This conductor takes 3007 A from the middle coil of a transformer over the core to a busbar.

Datum: the core's centre plane and the top of the upper clamps.
- Start: a copper riser, 120 mm wide, whose outer face stands 255 mm from the centre plane. The two are brazed between 98 and 28 mm below the datum height. A cleat there has a slot 121 mm wide, with 10 mm of depth left for this part.
- End: a flat busbar, 120 mm wide, with its underside 50 mm above the datum. It covers the space from 27.5 to 147.5 mm beyond the centre plane, on the far side. Brazed from below.

The clamps are earthed. A fault brings 51 kA for 2 s. Hot ester all round. One per transformer, 150 a year.

Riser, slot and busbar all suit a bar 120 × 10 mm, so I carry that section through: 3007/1200 = 2.5 A/mm². Two seconds at 51 kA warm it by about 22 K, which the brazed joints stand easily.

The route needs one corner. A vertical leg lies flat on the riser's outer face, and a level leg crosses the core and ends flush with the busbar's far edge. The level leg's top is 50 mm above the clamps, so it lies straight against the busbar, with 40 mm of clear space under it.

The laps are 120 × 70 mm at the riser and 120 × 120 mm at the busbar; both carry less than 0.4 A/mm².

It is bent cold from stock ETP copper bar, the easy way, with a 12 mm inside radius. Both ends are brazed, so there are no holes and no plating.

CAD program (OpenSCAD, mm):

```openscad
// Middle lead.

$fn = 96;

BAY_D = 375;
MID = -BAY_D / 2;
BASE_H = 110;
PACKETS = [[250, 35], [230, 60], [200, 83], [160, 102], [110, 117]];  // strip width, and depth from the middle
CORE_W = PACKETS[0][0];
WINDOW = 1080;
FOOT = [640, 100, 60];
FOOT_PAD_T = 10;
CLAMP_Z = BASE_H + FOOT[2];
CORE_Z = CLAMP_Z + FOOT_PAD_T + CORE_W + WINDOW / 2;
CLAMP = [1380, 230, 85];
BLOCK = [70, 60, 40];
RING_T = 32;
CLAMP_GAP = 2 * (CORE_Z - CLAMP_Z - CLAMP[1]);
COIL_H = CLAMP_GAP - 2 * (BLOCK[2] + RING_T);
RISER_CLEAT = [1230, 70];
RISER_CLEAT_V = 52;
BAR_W = 120;
BAR_T = 10;
BAR_R = 12;
RISER_X = 250;
BAR_Z = 1830;
LV_PITCH = 200;

function row(count, pitch, middle = 0) =
    [for (k = [0 : count - 1]) middle + (k - (count - 1) / 2) * pitch];

function arc(centre, radius, from, to, steps = $fn / 4) =
    [for (i = [0 : steps])
        let (a = from + (to - from) * i / steps)
        centre + radius * [cos(a), sin(a)]];

// The section of a bar that rises from start to the bend, then runs towards -x to end;
// the places are on its middle line, and radius is that inside the bend.
module folded(start, bend, end, thick, radius) {
    half = thick / 2;
    centre = bend - (radius + half) * [1, 1];
    polygon(concat(
        [start + [half, 0]],
        arc(centre, radius + thick, 0, 90),
        [end + [0, half], end - [0, half]],
        arc(centre, radius, 90, 0),
        [start - [half, 0]]
    ));
}

LV_US = row(4, LV_PITCH, MID);
CLAMP_TOP = CORE_Z + CLAMP_GAP / 2 + CLAMP[1];
COIL_TOP = CORE_Z + COIL_H / 2;
LAP_ZS = row(2, RISER_CLEAT[1], CLAMP_TOP - CLAMP[1] / 2 + RISER_CLEAT_V);  // the brazed laps lie in the riser cleat

// A bar through places [x, z]; its origin is the top of its coil.
module lv_lead(start, bend, end) {
    translate([0, 0, -COIL_TOP])
        rotate([90, 0, 0])
            linear_extrude(height = BAR_W, center = true)
                folded(start, bend, end, BAR_T, BAR_R);
}

top = BAR_Z - BAR_T;
u = LV_US[2];

x = RISER_X + BAR_T;
level = top - BAR_T / 2;

lv_lead([x, LAP_ZS[0]], [x, level], [u - BAR_W / 2, level]);
```
